A LiDAR in its guard cage has to stand high enough on a drone's nose to see over the cover behind it. We need the stand, 30 a year.

Heights are from the deck's top face; x is forward from the arm axis, in mm. The cage's floor, 104 across and 4 thick, rests at height 33.8, centred at x 61, y 0. Four M3 screws on a 44 square come up from below, through stand and floor, into the LiDAR. The deck takes M3 screws at (84,±62) and (−19,±29). Each goes through a flanged metal sleeve, 5.5 across and 3.0 long under its flange.

Screw heads of the arm's bearing blocks, 5.7 across, at (27,±43.5) and (−15.5,±43.5), must stay free. The deck's nose is at x 100; don't overhang it. LiDAR and cage weigh about 0.55 kg, and a hard landing is 3.6 g, so some 20 N. Dry outdoor use.

Twenty newtons is little, so the stand can be thin if its shape is stiff. I use a drum 98 mm across with a 1.2 mm wall and a 3 mm lid, sintered in PA12 in one piece with its feet. The drum passes the nearest bearing-block screw head with about 3 mm to spare, and it is cut flat at x 99, short of the deck's nose.

It is open below, so the LiDAR's screws go in from inside on the bench, before the stand is fitted. The lid is cut away between those four screws.

Four lugs, 10 mm wide and 3 mm thick, reach out to the deck's screws. On each stands a 3 mm rib that rises to 14 mm at the drum, since the rear lugs reach 36 mm beyond it and would flex. Their 5.7 mm holes take the bonded sleeves, so that the screws clamp metal and the nylon can't creep loose.

CAD program (FreeCAD, mm):

```python
"""Pedestal. The deck's top face is at z = DECK, 24.2 above the origin; x and y are as in the brief."""

import math
import FreeCAD as App
import Part
from FreeCAD import Vector

PLATE_T, FRAME_GAP = 1.2, 46
INSIDE = FRAME_GAP / 2
DECK = INSIDE + PLATE_T
NOSE_X = 100
SKIN = 1.2
NOSE_POST = (84, 62)
M3_CLEAR = 3.4
LUG_T = 3
FOOT_W = 10
SLEEVE_D = 5.5
SLEEVE_HOLE = SLEEVE_D + 0.2
PEDESTAL_NUT = (-19, 29)
LIDAR_X = 61
LIDAR_Z = 62
LIDAR_D = 85
LIDAR_HOLES = 44  # four M3 on a square
CAGE_FLOOR = 4
PEDESTAL_D, PEDESTAL_TOP = 98, LIDAR_Z - CAGE_FLOOR
Z = Vector(0, 0, 1)


def both(points):
    """Points of the left side and their twins on the right."""
    return [(x, s * y) for x, y in points for s in (1, -1)]


def corners(size, middle=(0, 0)):
    return [(middle[0] + i * size[0] / 2, middle[1] + k * size[1] / 2) for i in (1, -1) for k in (1, -1)]


def strut(a, b, width):
    """A round-ended bar along x, LUG_T thick, with its end centres at a and b."""
    r = width / 2
    outline = Part.Wire([
        Part.makeLine(Vector(a, -r, 0), Vector(b, -r, 0)),
        Part.Arc(Vector(b, -r, 0), Vector(b + r, 0, 0), Vector(b, r, 0)).toShape(),
        Part.makeLine(Vector(b, r, 0), Vector(a, r, 0)),
        Part.Arc(Vector(a, r, 0), Vector(a - r, 0, 0), Vector(a, -r, 0)).toShape(),
    ])
    return Part.Face(outline).extrude(Vector(0, 0, LUG_T))


PEDESTAL_FEET = both([NOSE_POST, PEDESTAL_NUT])
LIDAR_SCREWS = corners((LIDAR_HOLES, LIDAR_HOLES))


def lidar_windows(reach):
    """What is left open between the LiDAR's four screws"""
    width = 14
    half = (LIDAR_D - LIDAR_HOLES - width) / 2
    bar = strut(LIDAR_D / 2 - half, LIDAR_D / 2 + half, width)
    bars = [bar.rotated(Vector(0, 0, 0), Z, angle) for angle in (0, 90, 180, 270)]
    windows = Part.makeCylinder(reach, LUG_T).cut(bars)
    return windows.rotated(Vector(0, 0, 0), Z, 45)


def drum(wall, lid):
    """The round body with its flat front, drawn in by a wall and a lid."""
    height = PEDESTAL_TOP - DECK - lid
    cylinder = Part.makeCylinder(PEDESTAL_D / 2 - wall, height, Vector(LIDAR_X, 0, DECK))
    return cylinder.common(Part.makeBox(front - wall, 2 * PEDESTAL_D, height, Vector(0, -PEDESTAL_D, DECK)))


def make_foot(x, y):
    """A strut from the middle out to a foot, with its rib."""
    length = math.hypot(x - LIDAR_X, y)
    profile = [(PEDESTAL_D / 2 - 1, -1), (length - 5, -1), (length - 5, 1), (PEDESTAL_D / 2 - 1, 14)]
    points = [Vector(u, -LUG_T / 2, LUG_T + v) for u, v in profile]
    rib = Part.Face(Part.makePolygon(points + points[:1])).extrude(Vector(0, LUG_T, 0))
    foot = strut(0, length, FOOT_W).fuse(rib)
    turn = App.Rotation(Z, math.degrees(math.atan2(y, x - LIDAR_X)))
    return foot.transformed(App.Placement(Vector(LIDAR_X, 0, DECK), turn).toMatrix())


front = NOSE_X - 1
pedestal = drum(0, 0).multiFuse([make_foot(x, y) for x, y in PEDESTAL_FEET])
pedestal = pedestal.cut(drum(SKIN, LUG_T))

holes = [Part.makeCylinder(SLEEVE_HOLE / 2, LUG_T, Vector(x, y, DECK)) for x, y in PEDESTAL_FEET]
holes += [Part.makeCylinder(M3_CLEAR / 2, 5, Vector(LIDAR_X + x, y, PEDESTAL_TOP - 5)) for x, y in LIDAR_SCREWS]
holes.append(lidar_windows(front - LIDAR_X - 3).translated(Vector(LIDAR_X, 0, PEDESTAL_TOP - LUG_T)))

result = pedestal.cut(holes).removeSplitter()
Part.show(result)
```
